A depth camera looks forward from under the base plate of an indoor robot. It needs a mount that keeps its aim. The datum is the plate's underside, on the centreline, in the plane of the camera's back.

- Camera: 90 x 25 x 25 mm, 72 g, with two M3 threads in its back, 45 mm apart and 17 mm below the plate. It must look level and straight ahead.
- The plate has two M4 threads, 36 mm to each side and 17 mm behind the datum plane.
- Two button-head screws of another unit, a laser scanner, stand out of the plate's underside, 20 mm to each side and 24 mm behind. Their heads are 5.7 mm across, and they must stay accessible. Two more like them, with heads 1.65 mm high, stand 20 mm to each side and 16 mm ahead of the datum plane, above the camera.
- Door strips shake it; allow for 10 g.
- 10 a year.

Two flat faces at a right angle are all that is needed: one against the plate, one against the camera's back. I cut the bracket by laser from 2 mm aluminium 5052, which bends without cracking, and fold it once with a 2 mm inner radius.

Strength is no issue. At 10 g the camera pulls with 7 N. A door strip jolts it mostly up and down, and its middle lies 12.5 mm ahead of its back, so 29.5 mm ahead of the plate screws. That is 207 N mm. Even if only the flange's two strips outside the slots carry it, each 2 mm thick and 15 mm wide without its screw hole, the stress is 10 MPa. Even soft 5052 bears 65 before it yields. The width is there for aim: it backs nearly the whole camera and takes both plate screws.

The upper flange is 25 mm deep, which takes the M4 screws at 17 mm. The other unit's screw heads would foul its rear edge, so two 9 mm slots, open to the rear, go round them. Those screws can then be undone with the bracket in place. The scanner's front two have only 2.85 mm between their heads and the camera, so the camera must come off the bracket before they can be undone. The front leg reaches 28 mm down, 1.5 mm short of the camera's lower edge, and so supports almost all of its back.

The model, in FreeCAD:

```python
"""Camera bracket."""

import FreeCAD as App
import Part
from FreeCAD import Vector

SIDES = (1, -1)
CLEAR = {3: 3.4, 4: 4.5, 5: 5.5, 6: 6.6, 10: 10.5}  # ISO 273


def four(dx, dy, x=0, y=0):
    """The corners of a rectangle, dx and dy each way from (x, y)."""
    return [(x + i * dx, y + j * dy) for j in (-1, 1) for i in SIDES]


BASE_Z = 70
SCANNER_SCREWS = four(20, 20)
CAMERA_Y, CAMERA_Z, CAMERA_SCREW, BRACKET_SCREW, BRACKET_T = -180, 53, 22.5, (36, -163), 2


def holes(d, depth, spots, way):
    return [Part.makeCylinder(d / 2, depth, spot, way) for spot in spots]


def slots(length, width, z0, z1, spots):
    """Slots along y, length overall."""
    r = width / 2
    a = length / 2 - r
    cutters = []
    for x, y in spots:
        p1, p2 = Vector(x + r, y - a, z0), Vector(x + r, y + a, z0)
        p3, p4 = Vector(x - r, y + a, z0), Vector(x - r, y - a, z0)
        outline = Part.Wire([
            Part.LineSegment(p1, p2).toShape(),
            Part.Arc(p2, Vector(x, y + a + r, z0), p3).toShape(),
            Part.LineSegment(p3, p4).toShape(),
            Part.Arc(p4, Vector(x, y - a - r, z0), p1).toShape(),
        ])
        cutters.append(Part.Face(outline).extrude(Vector(0, 0, z1 - z0)))
    return cutters


def bent(fold, start, end):
    """Sheet bent square at each corner of its middle line, from start to end along x."""
    corners, t, radius = fold
    points = [Vector(start, y, z) for y, z in corners]
    ways = [(b - a).normalize() for a, b in zip(points, points[1:])]
    normals = [Vector(0, -w.z, w.y) * (t / 2) for w in ways]
    mitres = [normals[0], *(a + b for a, b in zip(normals, normals[1:])), normals[-1]]
    left, right = [[p + m * s for p, m in zip(points, mitres)] for s in SIDES]
    section = Part.Face(Part.makePolygon(right + left[::-1] + right[:1]))
    sheet = section.extrude(Vector(end - start, 0, 0))
    middle = Vector((end - start) / 2, 0, 0)
    for k in range(1, len(points) - 1):
        inner, outer = (left, right) if ways[k - 1].cross(ways[k]).x > 0 else (right, left)
        for corner, r in ((inner[k], radius), (outer[k], radius + t)):
            spot = corner + middle
            edge = min(sheet.Edges, key=lambda e: e.CenterOfMass.distanceToPoint(spot))
            sheet = sheet.makeFillet(r, [edge])
    return sheet


BRACKET_SCREWS = [(s * BRACKET_SCREW[0], BRACKET_SCREW[1]) for s in SIDES]
CAMERA_BRACKET = ([(BRACKET_T / 2, -28), (BRACKET_T / 2, -BRACKET_T / 2), (25, -BRACKET_T / 2)], BRACKET_T, BRACKET_T)

bracket = bent(CAMERA_BRACKET, -44, 44)
cutters = holes(CLEAR[4], BRACKET_T, [Vector(x, y - CAMERA_Y, -BRACKET_T) for x, y in BRACKET_SCREWS], Vector(0, 0, 1))
cutters += slots(20, 9, -BRACKET_T, 0, [(x, 25) for x, _ in SCANNER_SCREWS[:2]])  # round the scanner's screw heads
cutters += holes(CLEAR[3], BRACKET_T, [Vector(s * CAMERA_SCREW, 0, CAMERA_Z - BASE_Z) for s in SIDES], Vector(0, 1, 0))

result = bracket.cut(cutters).removeSplitter()
Part.show(result)
```
